The main brush of a robot vacuum stops short of the wall. This part sweeps dirt from the front right corner into its path.
- Gear motor above: 200 rpm, 0.015 N m, stalled 0.045 N m. Its 3 mm shaft has a flat, 2.5 mm over it, from 1.5 to 9.5 mm below the motor's face.
- The floor is 11.3 mm below that face when the robot vacuums.
- The shaft passes a notch 11.4 mm wide in the housing, whose underside is 9.5 mm below the motor's face.
- From the axis it is 15 mm to the front of the housing, 10.5 mm to its side and 17.5 mm to the main brush's end. Sweep beyond all three, but no more than 40 mm out.
- It meets chair legs, cables and the main brush: it must damage nothing.
- The owner replaces it by hand.
- 30,000 a year, plus spares.

With 0.015 N m at hand, the sweeper has to be light and soft. A single arm drags least and gives hair few places to wind up. It ends in three moulded bristles and reaches 32 mm, nearly twice the distance to the main brush. Its price is that the robot must go slowly along walls.

Hub, arm and bristles are one piece of TPU, so no tuft can fall out and a chair leg just bends it.

The hub is 10 mm across, 0.7 mm clear of the notch on either side, and ends 0.5 mm above the floor. The bristles slope down by 1.4 mm, so only their tips press, by 0.9 mm. Level bristles would miss the floor.

The D-shaped hole is 0.3 mm smaller than the shaft and 6.5 mm deep. The soft hub grips by itself, and it pulls off by hand.

The shaft's end stops the hub at its height, as hole and shaft both end 9.5 mm below the motor's face. In a hole 7 mm deep, an owner who pushes the brush home would seat it 0.5 mm too high. The tips would then press by only 0.4 mm, and the arm, which runs 0.2 mm under the housing, would rub on it.

CAD program (FreeCAD, mm):

```python
"""Side brush. A hub with one soft arm that points to +x; its bristles slope down to press on the floor.

The shaft's axis is z. The motor's face lies at z = 38.5, and the floor at z = 27.2 when the robot vacuums.
"""

import FreeCAD as App
import Part
from FreeCAD import Vector

SIDE_BRUSH_Z, BRISTLES, DROOP = 27.7, (12, 32), 1.4


def poly(*corners):
    """A polygon."""
    points = [Vector(*c) for c in corners]
    return Part.Face(Part.makePolygon(points + points[:1]))


def dee(d, over_flat, start, end):
    """A round with one flat, toward +y."""
    rod = Part.makeCylinder(d / 2, end - start, Vector(0, 0, start))
    return rod.cut(Part.makeBox(2 * d, d, end - start + 2, Vector(-d, over_flat - d / 2, start - 1)))


low, root, tip = SIDE_BRUSH_Z, *BRISTLES
slope = poly(
    (root - 1, -5, low),
    (root, -5, low),
    (tip, -5, low - DROOP),
    (tip, -5, low - DROOP + 1),
    (root, -5, low + 1.1),
    (root - 1, -5, low + 1.1),
).extrude(Vector(0, 10, 0))
fan = [
    poly(
        (root - 1, 1.3 * k - 0.5, low - 3),
        (tip, 2.6 * k - 0.4, low - 3),
        (tip, 2.6 * k + 0.4, low - 3),
        (root - 1, 1.3 * k + 0.5, low - 3),
    ).extrude(Vector(0, 0, 5))
    for k in (-1, 0, 1)
]

brush = Part.makeCone(3.1, 5, 1.1, Vector(0, 0, low))
brush = brush.fuse(Part.makeCone(5, 4.9, 35.5 - (low + 1.1), Vector(0, 0, low + 1.1)))
brush = brush.fuse(Part.makeBox(root, 4, 1.1, Vector(0, -2, low))).removeSplitter()
brush = brush.multiFuse([bristle.common(slope) for bristle in fan]).removeSplitter()
brush = brush.cut(dee(2.7, 2.2, low + 1.3, 35.5))  # its floor meets the shaft's end, which sets the hub's height

result = brush.removeSplitter()
Part.show(result)
```
